In a drone's camera mount, this link hangs from the pan motor and holds the roll motor. Datum: x right, y forward, z up from the ground; mm.

- Pan motor, axis x 0, y 65: rotor face at z 37.6, with a boss below it 4 diameter, 3.2 across flats, 1 high, and a central M1.2 thread.
- Pan travel ±20°. The fixed carrier above has a stop window at z 39.3 to 40.2, behind the axis, radius 7.3 to 10.1, made for a 2 wide stop.
- Roll motor, axis along y at x 0, z 18: base 11.6 diameter, back face at y 45.3, M1.2 threads at x ±3.6. Its flat cable leaves through the back, 3.4 below the axis.
- The roll motor turns a yoke bar at y 50.3 to 52.2, flat on top 5.4 above the axis. Stop it at ±35°.
- Camera and yoke sweep up to z 34 forward of y 55. A fixed wall stands at y 36.
- Motor torque 4 N mm at most; hanging mass about 12 g.
- 1,000,000 a year.

Loads are tiny: on its stop the pan motor pushes with 4 / 8.65 = 0.5 N. What counts is stiffness and low mass, since any flexing shows in the picture. I choose PA6-GF30, moulded, so that both motor seats and both stops come in one piece.

The link is an L. Its upper plate lies on the pan rotor, about 1.85 mm thick, and stays above the camera's sweep. A keyed recess fits the rotor's boss, so one screw holds it without slipping.

The upright is a channel open toward the front, with a 0.9 mm back and side flanges. This resists bending better than a flat strip of the same mass. It ends in a 13.8 mm cup that centres the roll motor; two screws pass through its back, and a slot lets the cable out.

A 2 mm wide lug rises into the carrier's window to limit pan. For roll, a wedge with 35° flanks hangs over the yoke, whose flat top meets a whole flank at each end. The mould opens along the roll axis, and one slide from above forms the lug and the rotor's seat.

CAD program (build123d, mm):

```python
"""Pan arm."""

import math
from functools import cache
from build123d import *

PAN_Y = 65
LENS_Z = 18
WALL = 0.9
TRAY_Z = 35.35
TRAY_TOP = TRAY_Z + WALL
DAMPER_NECK = WALL
DAMPER_BODY = 3
CARRIER_Z = TRAY_TOP + DAMPER_BODY
GM_D, GM_H, GM_KEY, GM_SCREW = 11.6, 5, (4, 3.2, 1.0), 3.6   # motor; its keyed boss: diameter, across flats, height
PAN_SEAT_Z = 42.6
ROLL_SEAT_Y = 45.3
CUP_D = 13.6
ROLL_RANGE = 35
YOKE_HALF = 5.4
PAN_LUG = (7.6, 9.7, 2)


def tan(degrees):
    return math.tan(math.radians(degrees))


def polar(radius, degrees):
    return radius * math.cos(math.radians(degrees)), radius * math.sin(math.radians(degrees))


def whole(half):
    """A symmetric outline from its right half."""
    return half + [(-x, *rest) for x, *rest in half[-2:0:-1]]


def oblong(x, y, width, length, r=0):
    return [(x + i * width / 2, y + j * length / 2, r) for i, j in ((1, 1), (-1, 1), (-1, -1), (1, -1))]


def outline(points, z=0, inset=0, on=Plane.XY):
    """A closed wire through corners (x, y, radius), moved inward by inset."""
    spots, radii = [Vector(p[0], p[1]) for p in points], [p[2] if len(p) > 2 else 0 for p in points]
    n = len(spots)
    hand = math.copysign(1, sum(spots[k - 1].cross(spots[k]).Z for k in range(n)))
    marks = []
    for k, spot in enumerate(spots):
        come, go = (spot - spots[k - 1]).normalized(), (spots[(k + 1) % n] - spot).normalized()
        turn = math.atan2(come.cross(go).Z, come.dot(go))
        if abs(turn) < 1e-6:
            continue
        left = Vector(-come.Y - go.Y, come.X + go.X).normalized()
        spot = spot + left * (hand * inset / math.cos(turn / 2)) + Vector(0, 0, z)
        r = max(radii[k] - inset * hand * math.copysign(1, turn), 0.15) if radii[k] else 0
        run, sag = r * abs(math.tan(turn / 2)), math.copysign(r / math.cos(turn / 2) - r, turn)
        marks.append([on.from_local_coords(p) for p in ((spot - come * run, spot + left * sag, spot + go * run) if r else (spot,))])
    edges = []
    for mark, following in zip(marks, marks[1:] + marks[:1]):
        edges += [Edge.make_three_point_arc(*mark)] if len(mark) == 3 else []
        edges.append(Edge.make_line(mark[-1], following[0]))
    return Wire(edges)


def stack(*wires):
    return Solid.make_loft(list(wires), ruled=True)


def prism(points, z0, z1, draft=0, inset=0, on=Plane.XY):
    """An outline drawn out from z0 to z1; it narrows toward z1 by the draft."""
    if not draft:
        return Solid.extrude(Face(outline(points, z0, inset, on)), on.z_dir * (z1 - z0))
    return stack(outline(points, z0, inset, on), outline(points, z1, inset + abs(z1 - z0) * tan(draft), on))


def across(profile, x0=-60, x1=60, draft=0, inset=0):
    """A side profile (y, z) drawn out along x."""
    return prism(profile, x0, x1, draft, inset, Plane.YZ)


def along(section, y0, y1, draft=0, inset=0):
    """A cross-section (x, z) drawn out along y."""
    return prism(section, -y0, -y1, draft, inset, Plane.XZ)


def block(x0, x1, y0, y1, z0, z1):
    return Solid.make_box(x1 - x0, y1 - y0, z1 - z0, Plane((x0, y0, z0)))


def post(x, y, z0, z1, d, draft=0, on=Plane.XY):
    """A round boss or core pin of diameter d at z0; it narrows toward z1 by the draft."""
    foot, height = Plane(on.from_local_coords((x, y, z0)), on.x_dir, on.z_dir * math.copysign(1, z1 - z0)), abs(z1 - z0)
    return Solid.make_cone(d / 2, d / 2 - height * tan(draft), height, foot) if draft else Solid.make_cylinder(d / 2, height, foot)


def strip(a, b, width, r=0):
    """The outline of a bar from a to b."""
    side = (Vector(b) - Vector(a)).normalized().cross(Vector(0, 0, width / 2))
    return [(*tuple(Vector(p) + side * k)[:2], r) for p, k in ((a, 1), (b, 1), (b, -1), (a, -1))]


def one(shapes):
    """The largest solid of a result."""
    return max(shapes.solids(), key=lambda solid: solid.volume)


def cut(*shapes):
    add(list(shapes), mode=Mode.SUBTRACT)


def common(first, *others):
    for other in others:
        first = one(first & other)
    return first


def keyed(d, flats, z0, z1, on=Plane.XY, angle=0, draft=0):
    """A round bar with two flats; its long side lies at the angle."""
    return common(post(0, 0, z0, z1, d, draft, on), prism(strip(polar(-d, angle), polar(d, angle), flats), z0, z1, draft, on=on))


LINK_T = 1.85                                        # where a link lies on a motor's rotor
PAN_SEAT = Plane((0, PAN_Y, PAN_SEAT_Z), (1, 0, 0), (0, 0, -1))       # under each motor's base; z points to its rotor
ROLL_SEAT = Plane((0, ROLL_SEAT_Y, LENS_Z), (1, 0, 0), (0, 1, 0))


def rotor_key(seat):
    """The recess and screw hole by which a link sits on a rotor."""
    d, flats, height = GM_KEY
    return [keyed(d + 0.08, flats + 0.08, GM_H - 0.5, GM_H + height + 0.02, seat), post(0, 0, GM_H, GM_H + 3, 1.35, on=seat)]


def stator_seat(seat, depth):
    """The cup's bore, the two screw holes and the way of the flat cable."""
    return [post(0, 0, depth, 0, GM_D + 0.1 + 2 * depth * tan(0.7), 0.7, seat), *(post(k * GM_SCREW, 0, -2, 1, 1.35, on=seat) for k in (1, -1)), prism(oblong(0, 3.4, 4, 1.2, 0.5), -2, 1, on=seat)]


@cache
def make_pan_arm():
    top, back, mouth = PAN_SEAT_Z - GM_H, ROLL_SEAT_Y - WALL, ROLL_SEAT_Y + 3
    with BuildPart() as arm:
        add(along([(5.6, top), (6.2, LENS_Z + 2), (-6.2, LENS_Z + 2), (-5.6, top)], mouth, back, 1))
        add(post(0, 0, 3, -WALL, CUP_D + 0.2, 1, ROLL_SEAT))
        plate = across([(mouth - 1, top), (PAN_Y + 6, top), (PAN_Y + 6, top - LINK_T + 0.1), (PAN_Y + 1.5, top - LINK_T), (PAN_Y - 1.5, top - LINK_T), (mouth + 3, top - LINK_T - 0.3), (mouth - 1, top - LINK_T - 3)])
        add(common(plate, prism(whole([(0, PAN_Y + 5, 0), (4.9, PAN_Y + 5, 4.6), (5.6, mouth, 0), (5.6, mouth - 1, 0), (0, mouth - 1, 0)]), 25, 40)))
        cut(across([(back - 1, top - 3.4), (back + 2.4, top + 0.1), (back - 1, top + 0.1)]))
        cut(along([(4.55, top - 3.1), (4.9, LENS_Z + 7.2), (-4.9, LENS_Z + 7.2), (-4.55, top - 3.1)], mouth + 3, ROLL_SEAT_Y, 1))
        inner, outer, width = PAN_LUG                                                          # end stops: a lug in the carrier's window, a wedge over the yoke
        add(block(-width / 2, width / 2, PAN_Y - outer, PAN_Y - inner, top - 0.5, CARRIER_Z + DAMPER_NECK))
        apex = LENS_Z + (YOKE_HALF + 0.02) / math.cos(math.radians(ROLL_RANGE))
        flank = apex + 1.6 * tan(ROLL_RANGE)
        add(along([(0, apex), (1.6, flank), (1.6, flank + 0.8), (-1.6, flank + 0.8), (-1.6, flank)], ROLL_SEAT_Y - 0.2, ROLL_SEAT_Y + GM_H + LINK_T))
        cut(*stator_seat(ROLL_SEAT, 3.1), *rotor_key(PAN_SEAT))
    return arm.part


result = make_pan_arm()
```
